Open tray that keeps 81 capped vials upright in a freezer box. Positions are from its centre, heights from its lowest point.

- Vials: 9 x 9 at 14.2 mm pitch, body 12.5 mm, cap 13.5 mm, height 48 mm; 7 mm must show above the rim.
- Perforated plate, 126.4 mm square, underside at 30 mm: support it between its holes and near its edge. Its four legs stand at 25 mm round the middle cell. Their pegs, 13.8 mm square overall, reach 21 mm and spring in 0.2 mm a side. Its 2.5 mm pin at (-21.3, 7.1) ends at 25 mm.
- Slip lid: stops at 41.5 mm. Its grips, 129.0 mm apart, need 0.35 mm interference a side. Its 2 mm key enters the -x wall at y = 56.8, down to 36.5 mm.
- Loads: 30 N on the rim, 50 N on the plate.
- -90 to 121 °C, ethanol, bleach; every cell drains.
- 100,000 a year; no side-moving tool parts.

Eighty-one cells with thin walls, at this volume, mean injection moulding; PP bears the cold, the autoclave and the cleaning agents. One core forms all the cells. They are 13 mm wide at the floor and open by 0.5 degrees a side, so the dividers thin from 1.2 to 0.8 mm at 25 mm height. The middle cell is then 13.4 mm wide, which gives the pegs their 0.2 mm a side.

Posts rise from the dividers to 30 mm under the plate and run out under its edge. They are left out round the middle cell and at the pin.

The rim is 129.7 mm wide for the lid's grip. The wall thins there from 1.2 to 0.9 mm so that it springs. The key notch is 3.2 mm wide, 5.5 mm deep and open at the rim, so it needs no slide. Each cell has a 3 mm drain, and four 0.4 mm feet hold the floor off the bench.

The part in CadQuery (millimetres):

```python
"""Base."""

from math import atan, degrees, radians, tan
import cadquery as cq

BOX_W = 133
WALL = 1.2  # walls, floor and lid top
DRAFT = 0.5  # degrees a side
EDGE_R = 1.2  # round the base's floor and the lid's top
SPREAD = 2 * tan(radians(DRAFT))  # gain in width for each mm of height
PLACES, PITCH = 9, 14.2
CELL, CELL_R, ROOT_R = 13, 0.5, 0.3  # a cell at its floor
SPAN = (PLACES - 1) * PITCH
BASE_H, DIVIDER_H, SEAT_H = 41.5, 25, 30
FOOT_D, FOOT_H, FOOT_SPAN = 5, 0.4, 121  # four feet keep the drains open, and stack over the lid's corners
FLOOR_H = FOOT_H + WALL
BASE_W = SPAN + CELL + 2 * WALL - SPREAD * WALL
RIM_T, RIM_LEAD_W, RIM_LEAD_H = 0.9, 0.4, 1  # the wall thins to the rim, which springs and clears 13.5 caps
CELL_TOP = CELL + SPREAD * (DIVIDER_H - FLOOR_H)
POST_W, POST_TAPER = 8, 10  # the dividers rise to the plate at their crossings
REST_END = 62  # and out under its edge, this far from the middle
DRAIN_D = 3
NOTCH_W, NOTCH_H, NOTCH_R, NOTCH_TAPER = 3.2, 5.5, 1, 3  # in the -x wall near its +y end, for the lid's key
LEG_H = SEAT_H - DIVIDER_H
PIN_AT = (-1.5 * PITCH, PITCH / 2)  # a pin stands in for one post, so that the plate seats one way only


def block(width, radius, start, end, edge=0, angle=DRAFT):
    """A square block that has its sizes and a rounded edge at z = start, and widens by the angle up to z = end."""
    outline = cq.Sketch().rect(width, width).vertices().fillet(radius)
    part = cq.Workplane("XY", origin=(0, 0, start)).placeSketch(outline).extrude(end - start, taper=-angle)
    if edge:
        part = part.faces("<Z").edges().fillet(edge)
    return part


def base_outside():
    foot = cq.Solid.makeCone(FOOT_D / 2 - FOOT_H, FOOT_D / 2, FOOT_H)
    feet = cq.Workplane("XY").rarray(FOOT_SPAN, FOOT_SPAN, 2, 2).eachpoint(lambda loc: foot.moved(loc))
    return block(BASE_W, CELL_R + WALL, FOOT_H, BASE_H, EDGE_R).union(feet)


flare = DRAFT + degrees(atan((WALL - RIM_T) / (BASE_H - DIVIDER_H)))
base = base_outside()

# room for the caps above the dividers, with a lead-in at the rim
room_w = SPAN + CELL_TOP
room_r = CELL_R + (CELL_TOP - CELL) / 2
lead_z = BASE_H - RIM_LEAD_H
lead_gain = tan(radians(flare)) * (lead_z - DIVIDER_H)
lead_angle = degrees(atan(RIM_LEAD_W / RIM_LEAD_H + tan(radians(flare))))
base = base.cut(block(room_w, room_r, DIVIDER_H, lead_z, angle=flare))
base = base.cut(block(room_w + 2 * lead_gain, room_r + lead_gain, lead_z, BASE_H, angle=lead_angle))

# posts under the plate, between its holes and out under its edge, which the cells trim to the dividers' thickness
crossings = [(i - (PLACES - 2) / 2) * PITCH for i in range(PLACES - 1)]
# the plate's own legs and its pin stand at the crossings left out
post_points = [
    (x, y) for x in crossings for y in crossings if max(abs(x), abs(y)) > PITCH and (x, y) != PIN_AT
]
posts = (
    cq.Workplane("XY", origin=(0, 0, DIVIDER_H))
    .pushPoints(post_points)
    .rect(POST_W, POST_W)
    .extrude(LEG_H, taper=POST_TAPER)
)
rests = (
    cq.Workplane("XY", origin=(0, 0, DIVIDER_H))
    .pushPoints([(REST_END - PITCH / 2, y) for y in crossings])
    .rect(PITCH, POST_W)
    .extrude(LEG_H, taper=POST_TAPER)
)
for angle in (0, 90, 180, 270):
    posts = posts.union(rests.rotate((0, 0, 0), (0, 0, 1), angle))
base = base.union(posts)

# cells, each with its drain; the dividers between them show through the walls as eight lines
cell = block(CELL, CELL_R, FLOOR_H, SEAT_H, ROOT_R).val()
places = cq.Workplane("XY").rarray(PITCH, PITCH, PLACES, PLACES)
base = base.cut(places.eachpoint(lambda loc: cell.moved(loc)))
base = base.cut(places.circle(DRAIN_D / 2).extrude(FLOOR_H))

# key notch, round at its root
notch = (
    cq.Sketch()
    .trapezoid(NOTCH_W, NOTCH_H, 90 - NOTCH_TAPER, angle=180)
    .vertices("<Y")
    .fillet(NOTCH_R)
)
base = base.cut(
    cq.Workplane("YZ", origin=(0, SPAN / 2, BASE_H - NOTCH_H / 2)).placeSketch(notch).extrude(-BOX_W)
)

result = base
```
